Four sides frame a square landing pad, 1,100 mm clear inside, on a boat. For one side, take the middle of its length and its underside as datum. The pad's floor joins its inner face 31.75 mm up, and the filling rises 62.3 mm above the floor's underside. Under the floor a rib, 38.1 mm wide and 31.75 mm high, is welded to the inner face at -120 mm and carries the side; the corners overhang. At each end it joins a corner plate at 45°, crossing the side's centreline 537.4 mm from the middle. A cloth hem is screwed down on top by nine M4 screws at 125 mm pitch, 561 mm from the pad's centre. Underneath, M5 screws hold bumpers at ±515 mm, and on the front side sensor brackets at -33, 33, 170 and 236 mm. A 450 N landing may strike anywhere. The yearly number is 160, in salt air.

The filling sets the height: 31.75 + 62.3 = 94 mm. Box tube of 38.1 × 95.25 × 2 mm in 6063-T6 just covers it, and gives flat faces for floor, hem and brackets. A folded sheet would need a seam to be as stiff.

Strength follows easily. The worst landing is on the corner farther from the rib, 120 + 556 = 676 mm away. Even if this side bore all 450 N alone, the stress would be about 450 × 676 / 12,300 = 25 MPa, and beside a weld 6063-T6 yields at about 55 MPa.

Both ends are mitred at 45° to lie against the corner plates. A 2 mm wall holds too little thread, so the holes take rivet nuts: nine of 6 mm on top and six of 7 mm below, countersunk so that the heads lie flush. The top row sits 8 mm inside the tube's middle. All four sides get the sensor holes, which keeps them one part.

The model, in FreeCAD:

```python
"""Rail. Mitred at both ends; -y is outward. The origin is the middle of the tube, 47.6 mm above its underside. All four are drilled for the sensors."""

import math
import FreeCAD as App
import Part
from FreeCAD import Vector

CHEEK_T = 6.35
ROOT2 = math.sqrt(2)
PAD, RAIL_W, RAIL_H, RAIL_WALL, RAIL_R = 1100, 38.1, 95.25, 2, 2
RAIL_MID, RAIL_OUT = PAD / 2 + RAIL_W / 2, PAD / 2 + RAIL_W
STRIP_SCREW_AT = 561
STRIP_SCREWS = range(-500, 501, 125)
RIVET_NUTS, RIVET_HEAD = {4: (6, 11), 5: (7, 13), 8: (11, 17)}, 0.5  # thread: body and length
FORK_GAP = 32
FORK_OUT = FORK_GAP / 2 + CHEEK_T
RAIL_HALF = RAIL_MID - FORK_OUT * ROOT2
BUMPER_SCREW = 515
SENSOR_X, SENSOR_SCREW = {"Lidar": 0, "Radar": 203}, 33

SENSOR_TAPS = [x + s * SENSOR_SCREW for x in SENSOR_X.values() for s in (-1, 1)]


def box_tube(w, h, wall, length):
    outer = Part.makeBox(length, w, h, Vector(-length / 2, -w / 2, -h / 2))
    outer = outer.makeFillet(RAIL_R, [e for e in outer.Edges if abs(e.Length - length) < 1e-4])
    inner = Part.makeBox(length, w - 2 * wall, h - 2 * wall, Vector(-length / 2, wall - w / 2, wall - h / 2))
    return outer.cut(inner)


def rivet_hole(shape, thread, wall, at, way):
    """Countersunk for the head of a rivet nut."""
    d = RIVET_NUTS[thread][0]
    shape = shape.cut(Part.makeCylinder(d / 2, 2 * wall, at, way))
    return shape.cut(Part.makeCone(d / 2 + RIVET_HEAD, d / 2 - RIVET_HEAD, 2 * RIVET_HEAD, at, way))


part = box_tube(RAIL_W, RAIL_H, RAIL_WALL, 2 * RAIL_OUT)

# The mitres, at 45 degrees through x = +-RAIL_HALF on the centre line
long_half, short_half = RAIL_HALF + RAIL_W, RAIL_HALF - RAIL_W
mitre = Part.makePolygon([
    Vector(-long_half, -RAIL_W, -RAIL_H),
    Vector(long_half, -RAIL_W, -RAIL_H),
    Vector(short_half, RAIL_W, -RAIL_H),
    Vector(-short_half, RAIL_W, -RAIL_H),
    Vector(-long_half, -RAIL_W, -RAIL_H),
])
part = part.common(Part.Face(mitre).extrude(Vector(0, 0, 2 * RAIL_H)))

for x in STRIP_SCREWS:
    part = rivet_hole(part, 4, RAIL_WALL, Vector(x, RAIL_MID - STRIP_SCREW_AT, RAIL_H / 2), Vector(0, 0, -1))
for x in (-BUMPER_SCREW, BUMPER_SCREW, *SENSOR_TAPS):
    part = rivet_hole(part, 5, RAIL_WALL, Vector(x, 0, -RAIL_H / 2), Vector(0, 0, 1))

result = part
Part.show(result)
```
